In a spring-applied brake, this moving plate is pushed onto a friction disc by springs and pulled back by an electromagnet.

- Magnet poles, facing the plate: rings 20 to 35 mm and 54 to 68 mm in diameter.
- Six springs of 34 N press on the magnet's side, on a 61 mm circle, 60° apart, the first at 0°.
- The friction disc rubs on the other side, between 45 and 55 mm diameter, with friction up to 0.45.
- Three fixed posts, 5 mm across, on the same 61 mm circle at 30°, 150° and 270°. They guide the plate and stop it turning; it may rock no more than 0.3° on them.
- A shaft up to 19 mm across turns in the middle.
- Travel 0.15 mm when new, so thickness matters. Surrounding bore 73 mm.
- 30,000 a year.

The plate is part of the magnet's circuit, so it is soft DC01 steel, 68 mm across like the outer pole. The bore of 20 mm clears the turning shaft.

Flux from the inner pole spreads through a section of π × 35 × 3.3 = 363 mm², against 648 mm² of pole face. At 3.3 mm thick the plate already works at 1.8 times the pole's flux density; a thinner one would saturate sooner.

Round holes for the posts would leave only 0.9 mm of rim, too little to stamp in plate this thick. The three openings are slots that run out through the edge instead. They are 5.15 mm wide, so the plate rocks 0.15 / 30.5 rad = 0.28°. One face passes up to 0.45 × 204 × 0.025 = 2.3 N m, about 25 N on each post.

It is cut in a compound die, and both faces are ground, because its thickness enters directly into the 0.15 mm travel.

The model, in build123d:

```python
"""Brake armature."""

from build123d import *

BRAKE_D = 68
BRAKE_BORE = 20
BRAKE_CIRCLE, SPACER_ANGLES = 61, (30, 150, 270)
ARMATURE_T = 3.3
SPACER_D = 5
SPACER_PLAY = 0.15


def annulus(outside, bore, z=0):
    with BuildSketch(Plane.XY.offset(z)) as sketch:
        Circle(outside / 2)
        Circle(bore / 2, mode=Mode.SUBTRACT)
    return sketch.sketch


with BuildPart() as armature:
    with BuildSketch():
        add(annulus(BRAKE_D, BRAKE_BORE))
        with PolarLocations(BRAKE_CIRCLE / 2 + SPACER_D, len(SPACER_ANGLES), SPACER_ANGLES[0]):
            SlotCenterToCenter(2 * SPACER_D, SPACER_D + SPACER_PLAY, mode=Mode.SUBTRACT)
    extrude(amount=ARMATURE_T)

result = armature.part
```
